The floor of a small model aircraft's servo has to close the case, carry the circuit board and back the parts above it. Measured from its underside and from the output axis (y toward the nearer end), it meets a case of 12 x 21.5 mm, centred at y -4.75 with inner side faces at x ±5.2, at height 3; the board's underside lies at 3.6, an 8 mm motor ends at 0.9 at y -10.73, and three 0.9 mm cores side by side leave through the wall at y 6, just under the seam, and a bead of adhesive just inside that wall holds them to the board. Screws of 1 mm, with heads 1.9 mm across and 0.55 high that may not stand proud, pass upward at x ±4.55, y 4.55 and -14.05 into corner bosses of the case that reach 1.35 mm in from the screws' axes, a push on the output arrives through the board as 15 N at each of x ±4, y 0, and 100,000 are needed a year for use in dry and damp air.

A shallow nylon moulding with a 0.8 mm floor and walls does this without side slides, since every feature opens along its height. The drawn sizes hold in room air, with 2.7% of water in the nylon: the mould is cut for a dry part 0.7% smaller, and the part is conditioned in warm water before it is gauged and assembled. The case is of the same nylon, so the two swell together.

The 15 N loads come down on two ribs that rise from the floor to the board, directly under the loaded points. Each has 1.3 x 0.8 mm of section at the top, so it sees 15 / 1.04 = 14 MPa. Below the seam each rib also runs into the side wall, which helps the thin floor carry the load. Six keys stand 0.6 mm above the seam and locate the cap inside the case with 0.05 mm play a side; four of them also carry the board.

The corners are cut back 0.6 mm, which hides the 0.55 mm screw heads. A round pocket clears the motor and leaves 0.1 mm under it, so the motor can't drop out if its glue fails. It thins the end wall beside the motor to 0.65 mm. The lead's notch is 1.02 mm deep, opens at the seam, and lets the soldered lead be laid in sideways.

The model, in CadQuery:

```python
"""Bottom cap. Shallow cap with the screw seats and the lead's notch; z = 0 is its underside."""

from math import radians, sqrt, tan

import cadquery as cq

CASE_L = 21.5
CASE_W = 12
CAP_H = 3
END_Y = 6                                   # output axis to the nearer end wall
CASE_Y = END_Y - CASE_L / 2
CORNER_R, SEAM_BREAK = 0.8, 0.08
DRAFT, RIB_DRAFT = 0.5, 1
WALL, RIB_T, INNER_R = 0.8, 0.8, 0.25
LIP_H = 0.6
LIP_PLAY = 0.05
LEAD_IN, BREAK = 0.3, 0.15                  # where one piece enters another, and on other edges
SEAT_R, SEAT_DEPTH = 1.3, 0.6               # the cap's corners are cut back for the heads
SCREW_INSET, BOSS_R, CAP_BOSS_R = 1.45, 1.35, 2.1
SCREW_CLEAR_D = 1.15
SCREW_XY = [(sx * (CASE_W / 2 - SCREW_INSET), CASE_Y + sy * (CASE_L / 2 - SCREW_INSET)) for sx in (-1, 1) for sy in (-1, 1)]
LIP_YS = [CASE_Y + side * (CASE_L / 2 - SCREW_INSET - BOSS_R - LIP_PLAY - RIB_T / 2) for side in (-1, 1)]  # against the case's screw bosses
PIN_Y = -5.6                                # the gear pin, from which the motor's place is worked out
TEETH = [(9, 48), (10, 44), (9, 27), (7, 22)]  # pinion and wheel, from the motor on
MOTOR_MODULE = 0.18
MOTOR_Y = PIN_Y - MOTOR_MODULE * sum(TEETH[0]) / 2
MOTOR_D = 8
SEAT_PLAY = 0.05
LEDGE_Y = -6.6
BACKING_X = (3.5, 4.8)
KEY_X = 4.2
KEY_YS = LIP_YS + [LEDGE_Y]
CORE_D, CORE_PLAY = 0.9, 0.06


def corners(radius, depth):
    """Four corner fields, each rounded about its screw."""
    reach = 2 * SCREW_INSET
    size = 2 * (reach + radius)
    centres = [(x + reach * (1 if x > 0 else -1), y + reach * (1 if y > CASE_Y else -1)) for x, y in SCREW_XY]
    return cq.Workplane("XY").pushPoints(centres).rect(size, size).extrude(depth).edges("|Z").fillet(radius)


def room(inset, boss_r):
    """The plan of the room inside the walls and the screw bosses."""
    end_x, end_y = CASE_W / 2 - inset, CASE_L / 2 - inset
    x, y = CASE_W / 2 - SCREW_INSET, CASE_L / 2 - SCREW_INSET
    near_x, near_y = x - boss_r, y - boss_r
    mid_x, mid_y = x - boss_r / sqrt(2), y - boss_r / sqrt(2)
    return (
        cq.Workplane("XY", origin=(0, CASE_Y, CAP_H))
        .moveTo(near_x, end_y)
        .lineTo(near_x, y)
        .threePointArc((mid_x, mid_y), (x, near_y))
        .lineTo(end_x, near_y)
        .lineTo(end_x, -near_y)
        .lineTo(x, -near_y)
        .threePointArc((mid_x, -mid_y), (near_x, -y))
        .lineTo(near_x, -end_y)
        .lineTo(-near_x, -end_y)
        .lineTo(-near_x, -y)
        .threePointArc((-mid_x, -mid_y), (-x, -near_y))
        .lineTo(-end_x, -near_y)
        .lineTo(-end_x, near_y)
        .lineTo(-x, near_y)
        .threePointArc((-mid_x, mid_y), (-near_x, y))
        .lineTo(-near_x, end_y)
        .close()
    )


def rib(side, x0, x1, y, z, height):
    """A rib between two distances from the middle, on one side."""
    return cq.Workplane("XY", origin=(side * (x0 + x1) / 2, y, z)).box(x1 - x0, RIB_T, height, centered=(True, True, False))


def lead_notch(outward):
    """The way of the ribbon through the cap's end wall."""
    floor, height = CAP_H - CORE_D - 2 * CORE_PLAY, CORE_D + LIP_H
    top = (3 * CORE_D + 6 * CORE_PLAY) / 2
    bottom = top - height * tan(radians(3 * RIB_DRAFT))
    return (
        cq.Workplane("XZ", origin=(0, END_Y - WALL - BREAK, 0))
        .polyline([(-bottom, floor), (bottom, floor), (top, floor + height), (-top, floor + height)])
        .close()
        .extrude(-(WALL + BREAK + outward))
    )


key_end, reach = CASE_W / 2 - WALL - LIP_PLAY, CASE_W / 2 - WALL / 2
outline = cq.Sketch().rect(CASE_W, CASE_L).vertices().fillet(CORNER_R)
cap = (
    cq.Workplane("XY", origin=(0, CASE_Y, CAP_H))
    .placeSketch(outline)
    .extrude(-CAP_H, taper=DRAFT)
    .cut(corners(SEAT_R, SEAT_DEPTH))
)
cap = cap.faces(">Z").edges().chamfer(SEAM_BREAK)
cap = cap.faces("<Z").edges().fillet(BREAK)

# Room, and six keys that enter the middle case; four of them carry the board
cap = cap.cut(room(WALL, CAP_BOSS_R).extrude(WALL - CAP_H, taper=DRAFT).faces("<Z").edges().fillet(INNER_R))
for side in (-1, 1):
    for y in KEY_YS:
        cap = cap.union(rib(side, KEY_X, reach, y, WALL, CAP_H - WALL))
        cap = cap.union(rib(side, KEY_X, key_end, y, CAP_H, LIP_H))
cap = cap.faces(">Z").edges().chamfer(LEAD_IN)

# Two ribs back the board where a push on the output comes down, and a pocket takes the motor's end
for side in (-1, 1):
    cap = cap.union(rib(side, BACKING_X[0], reach, 0, WALL, CAP_H - WALL))
    cap = cap.union(rib(side, *BACKING_X, 0, CAP_H, LIP_H))
pocket = (
    cq.Workplane("XY", origin=(0, MOTOR_Y, WALL))
    .circle((MOTOR_D + 4 * SEAT_PLAY) / 2)
    .extrude(CAP_H - WALL, taper=-DRAFT)
    .faces("<Z")
    .edges()
    .chamfer(WALL / 2)
)
cap = cap.cut(pocket)

# The lead leaves by this notch; a pull on it draws its bead of adhesive against the wall
cap = cap.cut(lead_notch(WALL))
cap = (
    cap.copyWorkplane(cq.Workplane("YX", origin=(0, 0, SEAT_DEPTH)))
    .pushPoints([(y, x) for x, y in SCREW_XY])
    .cskHole(SCREW_CLEAR_D, SCREW_CLEAR_D + 2 * SEAM_BREAK, 82, depth=CAP_H)
)

result = cap
```
